The canopy closes the top of a spraying drone's body over its electronics. Datum: the body's centre, in the seam plane; sizes in mm.

- Sits on a lower shell with corners at (±158, ±39), (±137, ±54), (±111.7, ±129.5), (±56.3, ±161.5) and (0, ±175). The shell's lip is 2 high, its outer face 1.4 inside that outline. A foam gasket on the lip is squeezed to 1.
- Six arm collars, 46 across, cross the seam every 60 degrees from +x, half of each above it.
- Eight M3 screws enter square to the side walls, 6 above the seam, at (±125.4, ±87.9) and (±30.9, ±167.3).
- Covers a flight controller 72 x 46 at (0, -14), up to 44 high; a satellite receiver 62 across at (0, 100), up to 48 high, its top edge rounded by 8; and screw heads 27 high, out to radius 146.
- Must let satellite and radio signals through.
- Height limit: 85 above the seam.
- Sun, farm chemicals, daily hosing. 1,000 a year.

Signals have to pass, so the cover is plastic; sun all day makes it ASA. At 1,000 a year an injection mould pays for a shape with this much relief.

The wall is 2.5 mm. The sides lean in by 2.5 degrees, so the part leaves the mould upward. The eight screw holes stand square to those sides and would need slides; they are drilled afterwards in a jig, at 3.4 mm.

Inside the rim a rebate takes half the wall and is 3 mm high: 2 for the lip and 1 for the squeezed gasket. The outer half laps down over the lip, so water from a hose has to turn upward to get in.

The ridge rises to 78 mm in the middle, over the controller and the receiver, and falls toward both ends. Over the two side arms a brow, 31 mm above the seam at its outer edge, clears the screw heads there. Each flank also has two shallow hollows.

The part in CadQuery (millimetres):

```python
"""Canopy. z counts from the ground; the seam lies at ARM_Z, 415 up."""

import math
import cadquery as cq

ARM_Z = 415
ARMS = range(1, 7)
ARM_STEP = 60
SHELL_WALL, SHELL_DRAFT = 2.5, 2.5
BELLY_Z = 370
SIDE_FACE, SIDE_HALF = 158, 39
END_FACE, END_HALF = 168, 32
NOSE_Y, WAIST = 175, (137, 54)
BOSS_TOP, BOSS_SLOPE = 446, 10
LAP_H = 2
BEAD_GAP = 1
ARM_HOLE_D = 46
CANOPY_SCREW_Z = 421
CROWN = [
    (-182, 425, (66, 433), (80, 428), (170, 392)),
    (-146, 448, (74, 451), (88, 445), (170, 414)),
    (-100, 470, (70, 467), (83, 457), (170, 422)),
    (-50, 486, (73, 479), (84, 471), (170, 430)),
    (0, 493, (72, 483), (84, 479), (170, 430)),
    (50, 490, (70, 481), (83, 476), (170, 427)),
    (100, 477, (66, 471), (80, 463), (170, 424)),
    (146, 458, (68, 455), (84, 449), (170, 422)),
    (182, 438, (64, 438), (80, 432), (170, 405)),
]
LEDGE = ([(109, -116), (140, -124), (146, -20), (134, 46), (107, 42), (121, -4), (109, -12)], (122, -14, 452), 4, 6)
SCOOP = ([(76, 24), (108, 6), (101, 46), (112, 84), (76, 72)], (80, 24, 471), 20, -3)
DENT_DRAFT, DENT_H = 25, 16
CLEAR = {3: 3.4, 4: 4.5}
UP = cq.Vector(0, 0, 1)


def tan(degrees):
    return math.tan(math.radians(degrees))


def turned(point, degrees):
    """A point of the plan, turned about the origin."""
    c, s = math.cos(math.radians(degrees)), math.sin(math.radians(degrees))
    return (point[0] * c - point[1] * s, point[0] * s + point[1] * c)


def both_sides(half):
    """A whole outline from its right half."""
    return [*half, *((-x, y) for x, y in reversed(half) if abs(x) > 1e-6)]


def inset(points, by):
    """An anticlockwise outline with each side moved inward."""
    moved = []
    for a, b, c in zip(points[-1:] + points[:-1], points, points[1:] + points[:1]):
        n, m = (UP.cross((cq.Vector(q) - cq.Vector(p)).normalized()) for p, q in ((a, b), (b, c)))
        corner = cq.Vector(b) + (n + m) * (by / (1 + n.dot(m)))
        moved.append((corner.x, corner.y))
    return moved


def outline(points, plane):
    """A closed outline on a plane, with straight runs joined into single edges."""
    face = cq.Face.makeFromWires(cq.Wire.makePolygon([cq.Vector(x, y, 0) for x, y in points], close=True))
    return face.clean().outerWire().moved(plane.location)


def prism(points, z0, z1, taper, plane=cq.Plane.XY()):
    """An outline carried from z0 to z1 along the plane's normal, narrowing by its draft."""
    narrowed = inset(points, (z1 - z0) * tan(taper))
    base = [plane.toWorldCoords((x, y, z0)) for x, y in points]
    top = [plane.toWorldCoords((x, y, z1)) for x, y in narrowed]
    sides = zip(base, base[1:] + base[:1], top[1:] + top[:1], top)
    faces = [
        cq.Face.makeFromWires(cq.Wire.makePolygon(list(corners), close=True))
        for corners in (base, top, *sides)
    ]
    return cq.Workplane(obj=cq.Solid.makeSolid(cq.Shell.makeShell(faces)))


END_CORNERS = [turned((END_FACE, y), ARM_STEP) for y in (-END_HALF, END_HALF)]
REAR_QUARTER = [WAIST, *END_CORNERS, (0, NOSE_Y)]
PLAN = both_sides([*((x, -y) for x, y in reversed(REAR_QUARTER)), (SIDE_FACE, -SIDE_HALF), (SIDE_FACE, SIDE_HALF), *REAR_QUARTER])


def canopy_screws():
    """Where the eight screws bear on the canopy's wall, z pointing out of it."""
    places = []
    for a, b, share in ((WAIST, END_CORNERS[0], 0.45), (END_CORNERS[1], (0, NOSE_Y), 0.45)):
        along = cq.Vector(b) - cq.Vector(a)
        out = along.normalized().cross(UP)
        at = cq.Vector(a) + along * share - out * ((CANOPY_SCREW_Z - ARM_Z) * tan(SHELL_DRAFT))
        for i in (-1, 1):
            for j in (-1, 1):
                way = (i * out.x, j * out.y, tan(SHELL_DRAFT))
                places.append(cq.Plane((i * at.x, j * at.y, CANOPY_SCREW_Z), (-way[1], way[0], 0), way))
    return places


def dent(shape, wall):
    points, through, fall, rise = shape
    floor = cq.Plane(through, (1, 0, -tan(fall)), (tan(fall), -tan(rise), 1))
    flat = [
        floor.toLocalCoords(cq.Vector(x, y, through[2] - (x - through[0]) * tan(fall) + (y - through[1]) * tan(rise)))
        for x, y in points
    ]
    return prism(inset([(p.x, p.y) for p in flat], -wall * tan(45 - DENT_DRAFT / 2)), -wall, DENT_H, -DENT_DRAFT, floor)


def canopy_skin(wall=0.0):
    """The canopy as a solid, or with a wall the room under it."""
    below = 1 if wall else 0

    slope = [(SIDE_FACE + 5, ARM_Z), (SIDE_FACE + 5, BOSS_TOP - 5 * tan(BOSS_SLOPE)), (SIDE_FACE - 40, BOSS_TOP + 40 * tan(BOSS_SLOPE))]
    cheeks = [(WAIST[1] + 12, ARM_Z - 5), (WAIST[1] - 12, BOSS_TOP + 20)]
    brow = (
        cq.Workplane("XZ").polyline(inset(both_sides(slope), wall)).close().extrude(80, both=True)
        .intersect(cq.Workplane("YZ").polyline(inset(both_sides(cheeks), wall)).close().extrude(200, both=True))
    )

    sections = []
    for y, ridge, edge, cheek, flank in CROWN:
        points = inset(both_sides([(flank[0], BELLY_Z), flank, cheek, edge, (0, ridge)]), wall * (1 + (y / 400) ** 2))
        sections.append(outline(points, cq.Plane.XZ(origin=(0, y, 0))))

    hollows = dent(LEDGE, wall).union(dent(SCOOP, wall))
    return (
        cq.Workplane(obj=cq.Solid.makeLoft(sections))
        .union(brow)
        .intersect(prism(inset(PLAN, wall - below * tan(SHELL_DRAFT)), ARM_Z - below, ARM_Z + 90, SHELL_DRAFT))
        .cut(hollows)
        .cut(hollows.mirror("YZ"))
    )


def arm_face(k):
    return SIDE_FACE if k in (1, 4) else END_FACE


def arm_hole(k):
    return (
        cq.Workplane("YZ", origin=(arm_face(k) - 8, 0, ARM_Z))
        .circle(ARM_HOLE_D / 2)
        .extrude(12)
        .rotate((0, 0, 0), (0, 0, 1), ARM_STEP * (k - 1))
    )


def canopy_rebate():
    """The canopy laps over the lower shell's lip"""
    return prism(inset(PLAN, SHELL_WALL / 2), ARM_Z - 1, ARM_Z + LAP_H + BEAD_GAP, 1)


def canopy_moulding():
    part = canopy_skin().cut(canopy_skin(SHELL_WALL)).cut(canopy_rebate())
    for k in ARMS:
        part = part.cut(arm_hole(k))
    return part


result = canopy_moulding()
for place in canopy_screws():
    result = result.cut(cq.Workplane(place).circle(CLEAR[3] / 2).extrude(4, both=True))
```
